This cover closes the left side of a wheeled cabinet in an operating theatre. Datum: floor z = 0, cabinet centre line y = 0, +x toward the user.

- Outer side face at y = -160. It wraps the user's corner to meet an end cover whose edge is at y = -117.6.
- The end's profile is x = 267 at z 300, 254 at z 509, 269 at z 606 and 247 at z 700.
- Back cover's edge: x = -186.4.
- Base rim below: z = 208 at x = -186, rising straight to 253 at x = 225.
- Deck rim above: z = 766 at the back; past a knee at x = -31, rounded by 69 mm, it falls at 21° to z = 680, which it meets at x = 193 with a radius of 111 mm.
- Seams of about 0.8 mm all round.
- Steel frame behind: posts to y = -132, top plate to y = -151.
- Knocks from knees, daily disinfectant; flame rating UL 94 V-0.
- 50 a year.

A panel over half a metre high, needed 50 times a year, suits vacuum forming: one single-sided tool, and the edges are routed afterwards. ABS V0 gives the flame rating and stands knocks.

The wall is 3 mm, so the inner side face lies at y = -157. That leaves 6 mm to the top plate and 25 mm to the posts for whatever holds the cover. The cover itself has no holes, and its outside stays plain to wipe.

The tool draws sideways. The 42 mm return round the user's corner therefore leans in by 3°, and the corner has a 32 mm radius so that the sheet doesn't thin sharply there. A band 2 mm deep sweeps up the side from the back; its flanks slope at only 18° and release freely.

Trimming sets the seams: the edges lie 0.8 mm from the base rim, the deck and both neighbouring covers.

The part in CadQuery (millimetres):

```python
"""Cart left cover."""

import math
import cadquery as cq


def tan(degrees):
    return math.tan(math.radians(degrees))


def outline(plane, corners):
    """A closed wire from its corners: (u, v) is sharp, (u, v, r) is rounded."""
    for i, (before, here, after) in enumerate(zip([corners[-1], *corners], corners, [*corners[1:], corners[0]])):
        p, r = cq.Vector(*here[:2]), here[2] if len(here) > 2 else 0
        a, b = (cq.Vector(*before[:2]) - p).normalized(), (cq.Vector(*after[:2]) - p).normalized()
        half_angle = a.getAngle(b) / 2
        back = r / math.tan(half_angle)
        start = p + a * back
        plane = plane.lineTo(start.x, start.y) if i else plane.moveTo(start.x, start.y)
        if r > 0:
            middle = p + (a + b).normalized() * (r / math.sin(half_angle) - r)
            plane = plane.threePointArc(middle, p + b * back)
    return plane.close()


def side_view(corners, y=0):
    """An outline in (x, z)."""
    return outline(cq.Workplane("XZ", origin=(0, y, 0)), corners)


def plan_view(corners, z=0):
    return outline(cq.Workplane("XY", origin=(0, 0, z)), corners)


RIM_LOW, RIM_HIGH = 208, 253  # the base's rim rises toward the user
COVER_T, SEAM, COVER_DRAFT, BACK_CORNER, USER_CORNER, WRAP = 3, 0.4, 3, 45, 32, 42
BAND_DEEP, BAND_SLOPE = 2, 18  # the sunk band that sweeps up each side
DECK_HIGH = 797
DECK_LOW = 711
DECK_KNEE = -25
DECK_SLOPE = 21
DECK_RIM = 31
DECK_FOOT = DECK_KNEE + (DECK_HIGH - DECK_LOW) / tan(DECK_SLOPE)

half, seam = 160, -186
rows = [(150, -262, 267), (300, -262, 267), (509, -257, 254), (606, -255, 269), (700, -253, 247), (850, -250, 247)]  # z, back, user's end
band = [(-190, 398, 3), (-120, 402, 150), (190, 522, 100), (400, 522, 3), (400, 598, 3), (190, 598, 100), (0, 521, 900)]
side = -1


def cabinet_plan(back, user, inset):
    """The cabinet from above. The covers' returns lean in by their draft."""
    wall, lean = half - inset, tan(COVER_DRAFT)
    left = [
        (back + inset, (seam - back) * lean - wall, BACK_CORNER - inset),
        (seam, -wall, 0),
        (user - inset - WRAP * lean, -wall, USER_CORNER - inset),
        (user - inset, WRAP - half, 0),
    ]
    return [*left, *[(x, -y, r) for x, y, r in left[::-1]]]


def cabinet(inset):
    sections = [plan_view(cabinet_plan(back, user, inset), z).val() for z, back, user in rows]
    return cq.Workplane(obj=cq.Solid.makeLoft(sections, True))


def skin(inset):
    """The cabinet, with the band sunk in it."""
    floor, out = inset + BAND_DEEP, BAND_DEEP + 1
    bottom = side_view(band, side * (half - floor)).val()
    mouth = side_view(band, side * (half - floor + out)).val().offset2D(out / tan(BAND_SLOPE))[0]
    return cabinet(inset).cut(cq.Workplane(obj=cq.Solid.makeLoft([bottom, mouth], True)))


def rim_line(lift=0):
    """The top of the base, from the back to the user's end."""
    return [(-400, RIM_LOW + lift), (seam, RIM_LOW + lift), (rows[0][2] - WRAP, RIM_HIGH + lift), (400, RIM_HIGH + lift)]


def deck_line(drop):
    """The top of the arm cart's deck, or a line that far under it."""
    shift = drop * tan(DECK_SLOPE / 2)
    return [
        (400, DECK_LOW - drop),
        (DECK_FOOT - shift, DECK_LOW - drop, 80 + drop),
        (DECK_KNEE - shift, DECK_HIGH - drop, 100 - drop),
        (-400, DECK_HIGH - drop),
    ]


def room(x0, x1, y0, y1, z0, z1):
    return cq.Workplane("XY", origin=(x0, y0, z0)).box(x1 - x0, y1 - y0, z1 - z0, centered=False)


top = deck_line(DECK_RIM + 2 * SEAM)
near, far = sorted((side * (half - WRAP + SEAM), side * 300))

result = (
    skin(0)
    .intersect(side_view([*rim_line(2 * SEAM), *top]).extrude(400, both=True))
    .intersect(room(seam + SEAM, 390, near, far, 160, 840))
    .cut(skin(COVER_T))
)
```
